- Upright frame behind an amplifier's front panel; carries all controls. Millimetres: x from the middle, y rearward from the panel's face, z from the shelf.
- Front face y=20, underside z=20.9.
- M8 rotary controls, 2 mm peg 7.5 left, at (x,z): (-186,44) (-107,44) (-58,44) (4,44) (53,44) (171,44) (172,112). M8 push switches: (-27,44) (110,44) (130,44). Mains switch (-187,100), M3 ±10. Lamp (-187,119).
- Screwed on from the front, M3: jack bracket (-148±18.5,44), jack body 18 square; side plates x=±205, z=29.5/84/136, pegs x=±198, z=29.5/136; key frame (-143,130.5) (-18,130.5) (107,130.5) (-88,67.5) (52,67.5), pegs (-11,130.5) (-136,130.5).
- Key leads: (-62,84) (-132,84).
- Panel: M3, x=0/±140, y=28.5, from below; rib z=148, x=40/±140.
- Frame tabs: x=-84.5/±205.1, z=45.
- Covers: M4 x=±213.6, y=52, z=135; M3 (x,y) (-50,40) (110,40), below.
- Control-board posts: x=-40/30/151, y=78.
- Pegs are 3 mm. Buttons are pressed with up to 30 N; dry indoor use.
- 20,000 yearly.

Nearly everything here is a hole in one plane, so I pierce a flat blank of 1.21 galvanised steel (DX51D) and fold it to a shallow box on the brake.

The face is stiffened by a top flange 15 deep and by side returns that reach back to y=62 and take two of the top cover's screws. The lower flange ends at y=46, but a tongue runs on to y=86 and carries the control board's three posts.

Bare sheet would give an M3 screw 1.21 of thread. The 18 M3 holes are therefore drawn into collars, which makes 2.36, nearly five turns. The two M4 holes get 2.51.

Each moulding's pegs enter one round hole of 3.2 and one slot, so that they set its position without jamming. The panel's rib is screwed through upright slots 5 long, which take up its height tolerance. The slot at x=40 is only 3.2 wide and sets the panel sideways.

The part in FreeCAD (millimetres):

```python
"""Front chassis."""

import FreeCAD as App
import Part
from FreeCAD import Vector

WIDTH = 434
T, SKIN = 1.21, 0.91                        # sheet of the frame and of the covers
DIMPLE_H = 2.5
SIDE = WIDTH / 2 - SKIN - DIMPLE_H          # outer faces of the frame
FRONT = 20                                  # outer face of front chassis
FLOOR = 20                                  # underside of tray and bottom cover
SILL = FLOOR + SKIN
HEAD = 156
BAY = (46.5, 326.5)                         # floor between the flanges of chassis and back panel
TRAY_X = -76                                # right wall of the tray
TAB_Z = (34, 56)
COLLAR_H = {3: 1.15, 4: 1.3}                # drawn and tapped collars, as high as the hole's metal gives
PANEL_BACK = 33
RIB_Z = 148
WINDOW_AT = (-18, 99)
ROW_Z = 44
POT_X = {"bass": -58, "treble": 4, "balance": 171}
SELECTOR_X = {"speakers": -186, "tape": -107, "source": 53}
BUTTON_X = {"tone": -27, "loudness": 110, "cartridge": 130}
JACK_X, VOLUME_AT, POWER_AT, LAMP_AT = -148, (172, 112), (-187, 100), (-187, 119)
PLAY = 0.1
PILOT_D, PILOT_DX = 3, 7                    # pegs that set side plates and key frame in the chassis
BUSH_D = 8
PEG_X = -7.5
JACK_BODY = 18
M3_POST_D = 4.2
CONTROL_HOLES = [(x, 78) for x in (-40, 30, 151)]
KEY_PLUGS = {"main": (-62, 84), "lamp": (-132, 84)}

# seats on the front, as (x, z)
TAB_X = (8.5 - SIDE, TRAY_X - 8.5, SIDE - 8.5)
FRAME_SEATS = [(x, sum(TAB_Z) / 2) for x in TAB_X]
RIB_SEATS = [(x, RIB_Z) for x in (40, -140, 140)]
JACK_SEATS = [(JACK_X + dx, ROW_Z) for dx in (-18.5, 18.5)]
PLATE_SEATS = [(x, z) for x in (-205, 205) for z in (29.5, 84, 136)]
EAR_SEATS = [(WINDOW_AT[0] + dx, WINDOW_AT[1] + dz)
             for dx, dz in ((-125, 31.5), (125, 31.5), (0, 31.5), (-70, -31.5), (70, -31.5))]
PILOTS = [[(x + s * PILOT_DX, z) for x, z in seats]
          for s, seats in ((1, PLATE_SEATS[:3:2]), (-1, PLATE_SEATS[3::2]), (1, EAR_SEATS[2::-2]))]
SWITCH_SEATS = [(POWER_AT[0] + dx, POWER_AT[1]) for dx in (-10, 10)]
ROTARY_AT = [(x, ROW_Z) for x in (*POT_X.values(), *SELECTOR_X.values())] + [VOLUME_AT]
PUSH_AT = [(x, ROW_Z) for x in BUTTON_X.values()] + [POWER_AT]

# seats in the floor, as (x, y), and in the sides, as (y, z)
PANEL_SEATS = [(x, 28.5) for x in (-140, 0, 140)]
BOTTOM_SEATS = [(-50, 40), (110, 40)]
COVER_SEATS = [(52, 135)]

BACKWARD = Vector(0, 1, 0)
UP = Vector(0, 0, 1)


def edges_along(shape, direction):
    return [e for e in shape.Edges
            if e.tangentAt(e.FirstParameter).cross(direction).Length < 1e-6]


def bent(outline, along):
    """A folded strip, with an inside radius of one thickness at its two front bends."""
    body = Part.Face(Part.makePolygon(outline + outline[:1])).extrude(along)
    for y, radius in ((FRONT + T, T), (FRONT, 2 * T)):
        bends = [e for e in edges_along(body, along) if abs(e.CenterOfMass.y - y) < 1e-4]
        body = body.makeFillet(radius, bends)
    return body


def holes(points, d):
    return [Part.makeCylinder(d / 2, 3, Vector(x, FRONT, z), BACKWARD) for x, z in points]


def slot(at, length, d, angle):
    a, r = (length - d) / 2, d / 2
    outline = Part.Wire([
        Part.LineSegment(Vector(-a, 0, -r), Vector(a, 0, -r)).toShape(),
        Part.Arc(Vector(a, 0, -r), Vector(a + r, 0, 0), Vector(a, 0, r)).toShape(),
        Part.LineSegment(Vector(a, 0, r), Vector(-a, 0, r)).toShape(),
        Part.Arc(Vector(-a, 0, r), Vector(-a - r, 0, 0), Vector(-a, 0, -r)).toShape(),
    ])
    body = Part.Face(outline).extrude(BACKWARD * 3)
    body.rotate(Vector(0, 0, 0), BACKWARD, angle)
    body.translate(Vector(at[0], FRONT, at[1]))
    return body


def windows(points, width, height, radius):
    boxes = [Part.makeBox(width, 3, height, Vector(x - width / 2, FRONT, z - height / 2))
             for x, z in points]
    return [box.makeFillet(radius, edges_along(box, BACKWARD)) for box in boxes]


def collars(body, points, inward, d=3):
    height = T + COLLAR_H[d]
    posts = [Part.makeCylinder((d + T) / 2, height, p, inward) for p in points]
    bores = [Part.makeCylinder(d / 2, height, p, inward) for p in points]
    return body.fuse(posts).removeSplitter().cut(bores)


chassis = bent(
    [Vector(-211, y, z) for y, z in (
        (BAY[0] - 0.5, SILL), (FRONT, SILL), (FRONT, HEAD), (35, HEAD),
        (35, HEAD - T), (FRONT + T, HEAD - T), (FRONT + T, SILL + T), (BAY[0] - 0.5, SILL + T))],
    Vector(422, 0, 0),
)
sides = bent(
    [Vector(x, y, 66) for x, y in (
        (-SIDE, 62), (-SIDE, FRONT), (SIDE, FRONT), (SIDE, 62),
        (SIDE - T, 62), (SIDE - T, FRONT + T), (T - SIDE, FRONT + T), (T - SIDE, 62))],
    Vector(0, 0, 84),
)
chassis = chassis.fuse(sides).removeSplitter()

# shelf under the control board
shelf = Part.makeBox(
    CONTROL_HOLES[2][0] - CONTROL_HOLES[0][0] + 18,
    CONTROL_HOLES[0][1] + 8 - PANEL_BACK,
    T,
    Vector(CONTROL_HOLES[0][0] - 9, PANEL_BACK, SILL),
)
shelf = shelf.makeFillet(3, edges_along(shelf, UP))
chassis = chassis.fuse(shelf).removeSplitter()
chassis = chassis.cut([Part.makeCylinder(M3_POST_D / 2, 3, Vector(x, y, SILL)) for x, y in CONTROL_HOLES])

chassis = collars(chassis, [Vector(x, y, SILL) for x, y in PANEL_SEATS + BOTTOM_SEATS], UP)
chassis = collars(chassis, [Vector(x, FRONT, z) for x, z in PLATE_SEATS + EAR_SEATS + JACK_SEATS], BACKWARD)
for s in (-1, 1):
    chassis = collars(chassis, [Vector(s * SIDE, y, z) for y, z in COVER_SEATS], Vector(-s, 0, 0), 4)

chassis = chassis.cut(
    holes(FRAME_SEATS + SWITCH_SEATS, 3.6)
    + holes(ROTARY_AT + PUSH_AT + [LAMP_AT], BUSH_D + 0.2)
    + holes([(x + PEG_X, z) for x, z in ROTARY_AT], 2.2)
    + holes([first for first, _ in PILOTS], PILOT_D + 2 * PLAY)
)
for (_, second), angle in zip(PILOTS, (90, 90, 0)):
    chassis = chassis.cut(slot(second, PILOT_D + 1.2, PILOT_D + 2 * PLAY, angle))
for at, d in zip(RIB_SEATS, (3.2, 3.8, 3.8)):       # the narrow one sets the panel sideways
    chassis = chassis.cut(slot(at, 5, d, 90))

chassis = chassis.cut(
    windows(list(KEY_PLUGS.values()), 28, 14, 3)
    + windows([(JACK_X, ROW_Z)], JACK_BODY + 3, JACK_BODY + 3, 1.5)
)

result = chassis
Part.show(result)
```
